An insect dummy stands on six feet, and this is the left middle one: five beads, a pad and two claws, as on the animal, about 6 mm long from ankle to pad along its curve. The upright ankle axis is the datum, with the shin's lap face 1.98 mm above the table and the foot under it.

The foot turns from 15 degrees outward to 35 inward on a sleeve 1.2 mm across and 1.58 long. Under the screw's head a ring of 0.5 mm cord should be squeezed by 0.12 mm. The shin offers a flat stop 1.3 mm from the axis. The pad has to rest on the table, where it may see 1 N from a careless hand. Make 20 a year for indoor use.

The ankle is a flat hinge and the foot a curved chain of beads, so the part starts as a tongue and changes to round sections after 1.4 mm. The sleeve less the squeezed ring, 1.58 − 0.38, gives a tongue 1.2 mm thick. Its ring seat is milled to that, and two heels on the eye meet the stop at both ends of travel. The model is the foot as printed: the seat carries 0.3 mm of stock, which makes the eye 1.5 mm thick, since a seat printed at 1.2 mm would leave nothing to mill. The same cut opens the countersink for the sleeve.

The beads curl outward by 70 degrees and drop 0.76 mm, which brings a pad of 0.6 mm radius exactly to the table. Each bead starts 0.1 mm thinner than the one before, from about 1.3 down to 0.9 mm, because the lever to the pad shortens too. At 1 N the bead roots see about 20 MPa. For the second: 3.3 / (π × 1.2³ / 32) = 19.

Sintered PA12 bears 48 MPa and makes the beads in one piece. The claws taper to 0.35 mm and end blunt.

The model, in build123d:

```python
"""Left middle tarsus."""

import math
from collections import namedtuple
from build123d import *

Hinge = namedtuple("Hinge", "screw pitch length head pilot sleeve ring tongue boss eye floor neck")  # ring: the O-ring's cord; eye: a radius, the boss's too; neck: half its width
ROOT = Hinge(screw=1.2, pitch=0.25, length=4.5, head=(3.0, 0.4), pilot=1.0, sleeve=1.9, ring=0.8, tongue=1.7, boss=3.1, eye=1.7, floor=1.85, neck=1.45)  # body-coxa
HIP = Hinge(screw=1.0, pitch=0.25, length=3.5, head=(2.8, 0.3), pilot=0.8, sleeve=1.7, ring=0.6, tongue=1.5, boss=1.6, eye=1.5, floor=1.65, neck=1.3)  # coxa-femur
KNEE = HIP._replace(neck=1.0)
ANKLE = Hinge(screw=0.8, pitch=0.2, length=3, head=(2.0, 0.25), pilot=0.65, sleeve=1.2, ring=0.5, tongue=1.2, boss=1.45, eye=1.15, floor=1.3, neck=0.7)
HINGES = {"coxa": ROOT, "hip": HIP, "knee": KNEE, "ankle": ANKLE}
FRONT_HINGES = HINGES | {"hip": ANKLE._replace(neck=0.95), "knee": ANKLE._replace(neck=0.8)}  # the short forelegs take the ankle's size
RING_SQUEEZE = 0.23
LAP_PLAY = 0.02  # the tongue is drawn so far off the boss that its ring presses it on
RUNNING_PLAY = 0.05
SEAT_STOCK = 0.3  # printed on the ring's seat, and milled off to the tongue's thickness
LEAD_IN = 0.1  # the countersink by which the sleeve enters the eye
HEEL = (0.3, 0.8)  # from and to where a tongue's stop meets the rebate's floor, sideways from the screw, as shares of the eye
HEAD_CLEAR = 0.15
Leg = namedtuple("Leg", "root coxa femur tibia tarsus swing hip knee ankle curl widths spines hinges")
LEGS = {
    "front": Leg((7.0, 5.5), 5.6, 5.7, 4.2, 3.8, 42, (40, 44, 76), (55, 104, 125), 30, 55, (2.2, 1.9, 1.2), 1, FRONT_HINGES),
    "middle": Leg((15.2, 5.6), 7.6, 8.5, 7.0, 6.2, 28, (48, 52, 92), (81, 92, 125), 22, 70, (2.9, 2.2, 1.3), 3, HINGES),
    "hind": Leg((23.6, 5.9), 6.4, 9.5, 9.0, 7.4, 17, (40, 107, 120), (50, 109, 132), 6, 16, (3.2, 2.2, 1.4), 5, HINGES)}
ANKLE_RANGE = (-15, 35)
TARSUS_NECK = 1.4  # the flat length of its tongue
TARSOMERES = (0.27, 0.17, 0.15, 0.14, 0.27)  # shares of a foot's length beyond its neck
TARSOMERE_TAPER, TARSOMERE_FLARE = 0.1, 0.2  # each bead starts so much thinner than the one before, and swells so much
PAD_R, CLAW_D, CLAW_LENGTH, CLAW_SPLAY = 0.6, (0.6, 0.35), 0.95, 50


def polar(length, angle):
    return Vector(length * math.cos(math.radians(angle)), length * math.sin(math.radians(angle)))


def taper(start, end, diameters):
    """A cone from start to end."""
    way = Vector(end) - Vector(start)
    return Solid.make_cone(diameters[0] / 2, diameters[1] / 2, way.length, Plane(start, z_dir=way))


def ball(centre, radius):
    return Solid.make_sphere(radius, Plane(centre, z_dir=(1, 0, 0)))


def tongue(hinge, length, stops, plane=Plane.XY):
    """An eye on a flat neck. Each of the stops, (turn, 1 for the greatest or -1 for the least), is a heel that meets the rebate's floor."""
    with BuildPart() as blade:
        with BuildSketch(plane.offset(-LAP_PLAY)):
            Circle(hinge.eye)
            Rectangle(length, 2 * hinge.neck, align=(Align.MIN, Align.CENTER))
            for turn, way in stops:
                heel = [(0, 0), (-0.9 * hinge.eye, 0), *((-hinge.floor, way * aside * hinge.eye) for aside in HEEL), (0, way * 0.95 * hinge.eye)]
                Polygon(*[Vector(corner).rotate(Axis.Z, -turn) for corner in heel[::-way]], align=None)
        extrude(amount=-hinge.tongue)
    return blade.part


def grip(hinge):
    """From the boss to the screw's head: the sleeve's length."""
    return round(hinge.tongue + hinge.ring * (1 - RING_SQUEEZE), 2)


def lap_height(hinge):
    """Of an upright hinge's lap face over the floor."""
    return HEAD_CLEAR + hinge.head[1] + grip(hinge)


def led_in_hole(d, mouth, depth):
    """A hole up from its countersunk mouth at that height."""
    with BuildPart() as hole:
        with BuildSketch(Plane.XZ):
            Polygon((0, mouth - LEAD_IN), (d / 2 + 2 * LEAD_IN, mouth - LEAD_IN), (d / 2, mouth + LEAD_IN), (d / 2, mouth + depth), (0, mouth + depth), align=None)
        revolve(axis=Axis.Z)
    return hole.part


def eye_hole(hinge):
    return led_in_hole(hinge.sleeve + RUNNING_PLAY, -LAP_PLAY - hinge.tongue, hinge.tongue + LAP_PLAY)


leg = LEGS["middle"]
side = -1

middle = -LAP_PLAY - ANKLE.tongue / 2
length, drop = leg.tarsus - TARSUS_NECK, lap_height(ANKLE) + middle - PAD_R
with BuildPart() as link:
    add(tongue(ANKLE, TARSUS_NECK + 0.4, [(ANKLE_RANGE[0], -1), (ANKLE_RANGE[1], 1)]))
    at, gone = Vector(TARSUS_NECK, 0, middle), 0
    for k, share in enumerate(TARSOMERES):
        heading = -leg.curl * k / (len(TARSOMERES) - 1)
        step = polar(share * length, heading) + (0, 0, -drop * ((gone + share) ** 1.4 - gone ** 1.4))
        root = leg.widths[2] - k * TARSOMERE_TAPER + 0.05 * (k == 0)
        add(taper(at - step.normalized() * 0.2 * bool(k), at + step, (root, root + TARSOMERE_FLARE * (0.25 if k == len(TARSOMERES) - 1 else 1))))
        at, gone = at + step, gone + share
    add(ball(at, PAD_R))
    for way in (-1, 1):
        add(taper(at, at + polar(CLAW_LENGTH, heading + way * CLAW_SPLAY) + (0, 0, -0.25), CLAW_D))
    add(eye_hole(ANKLE), mode=Mode.SUBTRACT)
    with BuildSketch(Plane.XY.offset(-LAP_PLAY - ANKLE.tongue)):  # the stock covers the countersink until it is milled off
        Circle(ANKLE.eye)
        Circle((ANKLE.sleeve + RUNNING_PLAY) / 2, mode=Mode.SUBTRACT)
    extrude(amount=-SEAT_STOCK)
    if side > 0:
        mirror(about=Plane.XZ, mode=Mode.REPLACE)

result = link.part
```
